The shaft of a small drone motor turns with the rotor and centres the propeller. Heights are from the motor's mounting face.

- Two ball bearings, bore 4 mm, at 2 to 6 and 12 to 16 mm. Inner rings are 5.6 mm outside; fixed shields begin at 5.7 mm. Owners must be able to draw the shaft out by hand.
- Rotor cap: bore 3.99 mm, from 16.7 to 28 mm, fixed for good. Its height must be set by the shaft.
- Propeller: 4 mm centre hole, 3 mm deep, on top of the cap.
- Below the lower bearing: a shim and a washer, 1.2 mm together, then a bought snap ring of 0.5 mm that needs a seat 3.8 mm across and 0.6 mm wide. End play 0.05 mm.
- Under the mounting face: an 8 mm hole in the arm.
- Pull: 17 N upwards, at up to 16,000 rpm, outdoors.
- 20,000 a year.

Bearings and propeller fix the diameter at 4 mm; fits and shoulders are what is left to design. The pull is small: 17 N on the thinnest section, 3.7 mm, is 1.6 MPa. Hardened 420 stainless is chosen for wear where the bearings slide, and against rust. The shaft is turned from both ends, hardened and ground.

The lower journal is 3.99 mm, so it slides through the bearings. The upper one is 4 mm, a light press in the cap.

A collar 5.5 mm across and 0.7 mm thick rests on the upper inner ring, clear of the shield, and stops the cap on its other face. Reliefs 0.15 mm deep beside it give the grinding wheel a run-out and let both neighbours seat flat.

The groove starts at 0.25 mm. Since the collar is on the same piece, the cap's pressed depth can't change the end play. The shaft ends 1 mm below the mounting face; cut flush, it would leave only 0.25 mm of steel under the snap ring.

CAD program (FreeCAD, mm):

```python
"""Shaft. Its origin lies on its lower end, 1 mm below the mounting face; heights (_Z) are from that face."""

import math
import FreeCAD as App
import Part
from FreeCAD import Vector

BEARING_BORE = 4
LOWER_BEARING_Z = 2
STEP_ROOT_R = 0.2
RELIEF_DEPTH, RELIEF_L = 0.15, 0.9  # at both faces of the collar
TUBE_TOP_Z = 16
BOSS_Z = 16.7
HUB_TOP_Z = 28
SHAFT_D, SHAFT_END_Z, SHAFT_EDGE_R = BEARING_BORE, -1, 0.4
JOURNAL_D = BEARING_BORE - 0.01  # slides through both inner rings, oiled: with the clip off, the bell pulls out by hand
SHAFT_TOP_Z = HUB_TOP_Z + 3  # the propeller's pilot
COLLAR_D = 5.5  # the cap is pressed home on it, and it bears on the upper inner ring only
WASHER_T = 0.6
SHIM_Z = LOWER_BEARING_Z - WASHER_T
WASHER_Z = SHIM_Z - WASHER_T
CLIP_T = 0.5
GROOVE_D = 3.8
GROOVE_W = 0.6
END_PLAY = 0.05
GROOVE_Z = WASHER_Z - END_PLAY - CLIP_T


def profile(points):
    """A face on the XZ plane through the points (x, z) or, at a rounded square corner, (x, z, radius); the last is sharp."""
    corners = [Vector(p[0], 0, p[1]) for p in points]
    edges = []
    last = corners[-1]
    for i, p in enumerate(points):
        corner = corners[i]
        if len(p) == 3:
            r = p[2]
            back = (corners[i - 1] - corner).normalize()
            ahead = (corners[(i + 1) % len(corners)] - corner).normalize()
            start, end = corner + back * r, corner + ahead * r
            middle = corner + (back + ahead) * (r * (1 - math.sqrt(0.5)))
            edges.append(Part.LineSegment(last, start).toShape())
            edges.append(Part.Arc(start, middle, end).toShape())
            last = end
        else:
            edges.append(Part.LineSegment(last, corner).toShape())
            last = corner
    return Part.Face(Part.Wire(edges))


journal, pilot, relief, collar = JOURNAL_D / 2, SHAFT_D / 2, SHAFT_D / 2 - RELIEF_DEPTH, COLLAR_D / 2
groove, under, over, length = (z - SHAFT_END_Z for z in (GROOVE_Z, TUBE_TOP_Z, BOSS_Z, SHAFT_TOP_Z))
section = profile([
    (0, 0), (journal, 0, SHAFT_EDGE_R),
    (journal, groove), (GROOVE_D / 2, groove), (GROOVE_D / 2, groove + GROOVE_W), (journal, groove + GROOVE_W),
    (journal, under - RELIEF_L), (relief, under - RELIEF_L / 2), (relief, under, STEP_ROOT_R), (collar, under),
    (collar, over), (relief, over, STEP_ROOT_R), (relief, over + RELIEF_L / 2), (pilot, over + RELIEF_L),
    (pilot, length, SHAFT_EDGE_R), (0, length),
])
shaft = section.revolve(Vector(0, 0, 0), Vector(0, 0, 1), 360)

result = shaft
Part.show(result)
```
